Two fans blow desert air into a rover's electronics hull. This part holds their dust filters in front of them and clamps the fans' panel to the hull. One is needed a year.

Datum: centre of the fan panel, a flat sheet 2 mm thick on a 3 mm wall.

- Fans: two, 60 mm square, centred at ±34 mm across; round inlets 57 mm in diameter.
- Their M4 screw heads, 7.6 mm across, stand on the panel at ±25 mm from each fan's centre, both ways.
- Each fan has a soft filter mat 6 mm thick, held by a push-in grille 64 wide, 68 high and 2 mm thick, with 4 mm corners. Grilles must not stand proud.
- M4 nuts behind the wall: (±76, ±41) and (0, ±41) mm; screws are M4 × 16.
- Free wall area: 180 × 110 mm.
- Mats are pulled out by hand for washing.

Mat and grille together are 6 + 2 = 8 mm deep, so 8 mm plate brings the grilles flush. The two windows take the grilles' size, 64 × 68 mm with 4 mm corners.

Centred on the fans, the windows would leave a bar of only 4 mm between them. I move each one 2 mm outward, to ±36 mm. The bar becomes 8 mm wide, and every fan inlet and screw head still lies inside its window.

The outline is 170 × 100 mm, which leaves rims of 17 and 16 mm for the screws. Besides the four corner screws, two at mid-length hold the long edges down beside the bar.

It is laser-cut from aluminium 5052, which suits a single flat piece. The six 4.5 mm holes are small for 8 mm plate, so they are drilled afterwards.

CAD program (build123d, mm):

```python
"""Fan frame."""

from build123d import *

BOTH = (1, -1)


def corners(a, b):
    return [(i * a, j * b) for i in BOTH for j in BOTH]


CLEAR = {2: 2.4, 2.5: 2.9, 3: 3.4, 4: 4.5, 5: 5.5, 6: 6.6, 8: 9, 10: 11}
PANEL_W = 170
PANEL_H = 100
FRAME_T = 8
PANEL_SCREWS = corners(76, 41)
FAN_X = 34
FAN_SIDE = 60
FAN_FRAME_SCREWS = [(0, s * PANEL_SCREWS[0][1]) for s in BOTH]
FAN_WINDOW = (FAN_SIDE + 4, FAN_SIDE + 8)


def plate(length, width, radius=0, drilled=None, plane=Plane.XY):
    """A rectangular blank with its holes: {diameter: spots}."""
    with BuildSketch(plane) as sketch:
        RectangleRounded(length, width, radius) if radius else Rectangle(length, width)
        pierce(drilled or {})
    return sketch.sketch


def pierce(drilled):
    for diameter, spots in drilled.items():
        with Locations(*spots):
            Circle(diameter / 2, mode=Mode.SUBTRACT)


def side_panel(drilled=None, radius=8):
    return plate(PANEL_W, PANEL_H, radius, {CLEAR[4]: PANEL_SCREWS, **(drilled or {})})


FAN_WINDOWS = [(s * (FAN_X + 2), 0) for s in BOTH]

with BuildPart() as part:
    with BuildSketch():
        add(side_panel({CLEAR[4]: PANEL_SCREWS + FAN_FRAME_SCREWS}, 2))
        with Locations(*FAN_WINDOWS):
            RectangleRounded(*FAN_WINDOW, 4, mode=Mode.SUBTRACT)
    extrude(amount=FRAME_T)

result = part.part
```
